This sleeve ties a thumb to the rigid nylon tip piece that moves it in a powered glove. The wearer wants bare skin at the very tip, to feel with. Take x from the tip piece's rear face toward the nail, and z = 0 half a millimetre above its underside. The tip piece is 29 long and 13 wide. From x = 9.5 to 27 a slotted skirt hangs from each side down to z = -3.4, with a flange out to 8.4 mm from the middle. The thumb below is about 19.4 wide and 18.2 high at x = 0, centred near z = -10.5, and 17.4 round at x = 38, centred at z = -12. A silicone strip, 18 wide, arrives from behind and ends at x = 8. The pad presses with 10 N or more, and opening the hand pulls the thumb back by its sleeve. One per glove, 150 gloves a year, each made to the wearer's scan.

I cast the sleeve directly on the tip piece, from a two-part silicone that cures at room temperature, in a mould printed to the wearer's scan. A press would need a heated metal mould for every wearer, and its 170 °C or so would soften the nylon. The silicone flows through the skirts' slots and closes round their flanges, so opening the hand pulls on a locked shape and not on a glued face alone.

The wall is 2.1 mm, which makes the sleeve 23.6 mm wide at the rear and 21.6 in front. It is 38 mm long and open at both ends: the thumb slides in from behind and its tip stays bare. Under the tip piece the inside is flattened by 1.2 mm and the outside is raised, to make room for silicone round the skirts.

Behind x = 8 the back is cut away over a width of 18.2 mm. The strip lies in this notch and is bonded to its end, while the lower half of the sleeve still runs on under the thumb.

CAD program (build123d, mm):

```python
"""Thumb cot."""

import math
from bisect import bisect
from collections import namedtuple
from functools import cache
from build123d import *

Size = namedtuple("Size", "half top pitch tilt slack lip cheek hook axis rib chin entry nose edge")
FINGER = Size(6.5, 11.5, 8, 29, 0.5, 2.3, 2.8, 1.2, 1.8, 5.4, 1.4, 11, 6.5, 0.8)
SOLE = -0.5
HOOD = 0.9
GLOVE_RIM = 2.5
WING_L, WING_T, WING_OUT, WING_EYE, WING_AT = 3.4, 1, 1.8, 1, 2.1  # small anchors on the tip piece, for the strip; WING_AT: their middle, behind x = 8
TIP_HOOD, TIP_BROW, TIP_L, TIP_HALF, TIP_LEDGE, TIP_NOTCH = 14, 2, 29, 5.3, 3.6, 8
SKIRT_XS, SKIRT_T, SKIRT_FOOT, SKIRT_OUT = (9.5, 27), 1.3, -3.4, 1.9
SKIRT_SLOTS, SKIRT_SLOT_L, SKIRT_PITCH = 3, 3.4, 4.8
CLAMP_H = 6
CLAMP_ROD = 2.2
CLAMP_PROUD = 0.5
CLAMP_AT, CLAMP_SLOPE = (19.5, 5.2), 12  # a rod moves the tip piece: where it passes the middle of its clamp there (x, z), and its slope
COT_WALL, COT_PAST, COT_NARROW, COT_FLAT = 2.1, 3, 0.9, 1.2  # a finger is narrower than it is high, and flat under the tip piece
COT_ROWS = {"ring": [(-4, 0, -10, 11.3, 1.5), (24, 0, -10, 11.3, 1.6), (36, -1, -13, 10.8, 1.4), (47, -5, -20, 8.8, 0)],
            "middle": [(-7, 0, -10, 11.5, 1.5), (24, 0, -10.5, 11.3, 1.9), (34, 0, -14.5, 10.8, 1.2), (45, 0, -21, 10, 0)],
            "index": [(-3, 0, -10, 11.3, 1.5), (24, 0, -10.3, 11.2, 1.8), (35, 0, -12.5, 10.8, 1), (45, 0, -16, 10, 0)],
            "thumb": [(0, 0, -10.5, 11.8, 1.5), (24, 0, -10.5, 11.5, 1.7), (31, 0, -11, 11.3, 1.2), (38, 0, -12, 10.8, 0)],
            "little": [(-18, -21.5, -6, 10.3, 0), (0, -20, -10, 11, 0), (24, -18.5, -18, 10.5, 0)]}
SADDLE_ROWS = [(0.5, (-18, -2.5), (-13, -3.5), 5), (2, (-19, -2), (-11, -3), 8.5), (5, (-19.5, -2.5), (-9, -3.6), 11), (9, (-19.5, -4.3), (-7.5, -4.2), 12), (16, (-19.5, -7.8), (-6, -4.4), 12.5),
               (23, (-18.5, -12), (-4.5, -4.8), 12.5), (28, (-17, -15), (-3.5, -6), 12), (32, (-15, -17), (-3, -7), 9), (33.5, (-14, -17), (-3, -8), 4)]
NAIL_RIDGE = ((38.5, 0.3, -10), (16.5, 7, 7), 33)  # on the ring finger's cot: centre, half sizes, slope
AHEAD = (Align.MIN, Align.CENTER, Align.MIN)
ALONG_X = Rot(0, 90, 0)


def point(place, x=0, y=0, z=0):
    return (place * Pos(x, y, z)).position


def steps(start, end, count):
    return [start + (end - start) * k / (count - 1) for k in range(count)]


def ease(rows, x):
    """A table's values at x, on smooth curves through its rows that never overshoot them."""
    def rates(k):
        k = min(max(k, 0), len(rows) - 2)
        return [(b - a) / (rows[k + 1][0] - rows[k][0]) for a, b in zip(rows[k][1:], rows[k + 1][1:])]

    def slopes(k):
        return [2 * p * q / (p + q) if p * q > 0 else 0 for p, q in zip(rates(k - 1), rates(k))]

    k = min(max(bisect([row[0] for row in rows], x) - 1, 0), len(rows) - 2)
    h = rows[k + 1][0] - rows[k][0]
    t = (x - rows[k][0]) / h
    return [(1 + 2 * t) * (1 - t) ** 2 * a + t * (1 - t) ** 2 * h * p + t * t * (3 - 2 * t) * b + t * t * (t - 1) * h * q
            for a, b, p, q in zip(rows[k][1:], rows[k + 1][1:], slopes(k), slopes(k + 1))]


TIP_LINE = Pos(CLAMP_AT[0], 0, CLAMP_AT[1]) * Rot(0, CLAMP_SLOPE, 0)


def slab_loft(rows):
    slabs = []
    for x, one, other, thickness in rows:
        with BuildSketch(Plane.YZ.offset(x)) as slab:
            SlotCenterPoint((Vector(one) + Vector(other)) / 2, one, thickness)
        slabs.append(slab.sketch.face().outer_wire())
    return Solid.make_loft(slabs)


def arch(half, top, foot, plane=Plane.YZ):
    """Upright sides under a round top."""
    with BuildSketch(plane) as section:
        with BuildLine():
            Polyline((-half, top - half), (-half, foot), (half, foot), (half, top - half))
            ThreePointArc((half, top - half), (0, top), (-half, top - half))
        make_face()
    return section.sketch.face()


@cache
def wings(half, eyes=True):
    """A pair of anchors, which lie in the rims of the silicone; silicone adhesive is worked through their eyes."""
    with BuildPart() as pair:
        with BuildSketch(Plane.XY.offset(SOLE)):
            with Locations((0, half - 1)):
                Rectangle(WING_L, WING_OUT + 1, align=(Align.CENTER, Align.MIN))
            if eyes:
                with Locations((0, half + WING_EYE / 2 + 0.1)):
                    Circle(WING_EYE / 2, mode=Mode.SUBTRACT)
        extrude(amount=WING_T)
        mirror(about=Plane.XZ)
    return pair.part


def crown(part, x):
    """The edges of the end face at x, but for the sole's."""
    return [e for e in part.edges() if abs(e.bounding_box().min.X - x) < 1e-3 and abs(e.bounding_box().max.X - x) < 1e-3 and e.center().Z > SOLE + 0.1]


CLAMP = Pos(0, 0, -CLAMP_ROD)  # from the rod's line


def skirts():
    (start, end), inner, knee = SKIRT_XS, FINGER.half - SKIRT_T, SKIRT_FOOT + SKIRT_T
    with BuildPart() as pair:
        with BuildSketch(Plane.YZ.offset(start)):
            Polygon((inner, SOLE), (inner, knee), (FINGER.half, SKIRT_FOOT), (FINGER.half + SKIRT_OUT, SKIRT_FOOT), (FINGER.half + SKIRT_OUT, knee),
                    (FINGER.half, knee), (FINGER.half, SOLE), align=None)
        extrude(amount=end - start)
        fillet(pair.edges().filter_by(Axis.Z).group_by(Axis.Y)[-1], SKIRT_T)
        # the slots, and the web's end behind the flange's
        with Locations(*((start + SKIRT_T + k * SKIRT_PITCH, 0, knee) for k in range(SKIRT_SLOTS + 1))):
            Box(SKIRT_SLOT_L, 2 * FINGER.half, SOLE - knee, align=AHEAD, mode=Mode.SUBTRACT)
        mirror(about=Plane.XZ)
    return pair.part


@cache
def tip_body():
    """The tip piece's outside: a hood, and a lower nose on a ledge."""
    with BuildPart() as nose:
        with BuildSketch(Plane.XY.offset(SOLE)) as plan:
            with Locations((TIP_HOOD - 3, 0)):
                Rectangle(TIP_L - TIP_HOOD + 3, 2 * TIP_HALF, align=(Align.MIN, Align.CENTER))
            fillet(plan.vertices().group_by(Axis.X)[-1], 4)
        extrude(amount=FINGER.top)
        split(bisect_by=Plane(TIP_LINE * CLAMP * Pos(0, 0, CLAMP_H - CLAMP_PROUD)), keep=Keep.BOTTOM)
        fillet([e for e in nose.faces().sort_by(Axis.Z)[-1].edges() if e.center().X > TIP_HOOD], 2.2)
        extrude(arch(FINGER.half - 0.2, FINGER.top - 0.2, SOLE, Plane.YZ.offset(TIP_HOOD - 4)), amount=TIP_L, dir=(1, 0, 0), mode=Mode.INTERSECT)
    with BuildPart() as tip:
        extrude(arch(FINGER.half, FINGER.top, SOLE), amount=TIP_HOOD, dir=(1, 0, 0))
        fillet(crown(tip.part, TIP_HOOD), TIP_BROW)
        fillet(crown(tip.part, 0), HOOD / 2)
        add(nose.part)
        with BuildSketch(Plane.XY.offset(SOLE)) as plan:
            with Locations((TIP_HOOD - 3, 0)):
                Rectangle(TIP_L - TIP_HOOD + 2, 2 * FINGER.half, align=(Align.MIN, Align.CENTER))
            fillet(plan.vertices().group_by(Axis.X)[-1], 4)
        extrude(amount=TIP_LEDGE - SOLE)
        add([Pos(FINGER.pitch - WING_AT, 0, 0) * wings(FINGER.half), skirts()])
    return tip.part


def oval(width, place, radius, rise):
    """A finger's section; its back is higher and squarer by the rise."""
    points = []
    for turn in range(0, 360, 15):
        c, s = math.cos(math.radians(turn)), math.sin(math.radians(turn))
        power = 2 + 1.3 * max(rise, 0) * (s > 0)
        out = (abs(c) ** power + abs(s) ** power) ** (-1 / power)
        points.append(point(place, 0, radius * width * out * c, (radius + rise * (s > 0)) * out * s))
    return Wire([Edge.make_spline(points, periodic=True, parameters=list(range(len(points) + 1)))])


def thimble(name, inside=False, past=0):
    """A cot's outside, or the finger in it, which runs past its open ends. The thumb's is open at the tip too."""
    rows = COT_ROWS[name]
    start, end = rows[0][0], rows[-1][0]
    wall = COT_WALL * inside

    def station(x):
        (y, z, radius, rise), (y0, z0, _, _), (y1, z1, _, _) = ease(rows, x), ease(rows, x - 0.5), ease(rows, x + 0.5)
        return Pos(x, y, z) * Rot(0, 0, math.degrees(math.atan(y1 - y0))) * Rot(0, math.degrees(math.atan(z0 - z1)), 0), radius - wall, -COT_FLAT * min(rise, 1) if inside else rise

    stations = [station(x) for x in steps(start, end, round((end - start) / 3.5))]
    (first, *first_sizes), (last, radius, _) = stations[0], stations[-1]
    stations = [(first * Pos(-d, 0, 0), *first_sizes) for d in range(past, 0, -3)] + stations
    if name == "thumb":
        stations += [(last * Pos(d, 0, 0), radius, 0) for d in range(3, past + 1, 3)]
    else:
        stations += [(last * Pos(radius * math.sin(math.radians(a)), 0, 0), radius * math.cos(math.radians(a)), 0) for a in (18, 36, 53, 69, 83)]
    size = rows[0][3] - wall
    width = 1 if name in ("thumb", "little") else 1 - COT_NARROW / size
    return Solid.make_loft([oval(width, *s) for s in stations])


def cot_fingers(name):
    return (name, "little") if name == "ring" else (name,)


@cache
def cot_outside(name):
    with BuildPart() as outside:
        add([thimble(finger) for finger in cot_fingers(name)])
        if name == "ring":
            centre, sizes, slope = NAIL_RIDGE
            add(slab_loft(SADDLE_ROWS))
            add(Pos(*centre) * Rot(0, slope, 0) * (ALONG_X * Solid.make_sphere(1)).scale(sizes))
        # the strip comes in through a notch in the back
        with Locations((TIP_NOTCH, 0, -9)):
            Box(30, 2 * (FINGER.half + GLOVE_RIM + 0.1), 20, align=(Align.MAX, Align.CENTER, Align.MIN), mode=Mode.SUBTRACT)
    return outside.part


def cot(name):
    with BuildPart() as sleeve:
        add(cot_outside(name))
        add([thimble(finger, inside=True, past=COT_PAST) for finger in cot_fingers(name)], mode=Mode.SUBTRACT)
        add(tip_body(), mode=Mode.SUBTRACT)
    return sleeve.part


@cache
def make_thumb_cot():
    return cot("thumb")


result = make_thumb_cot()
```
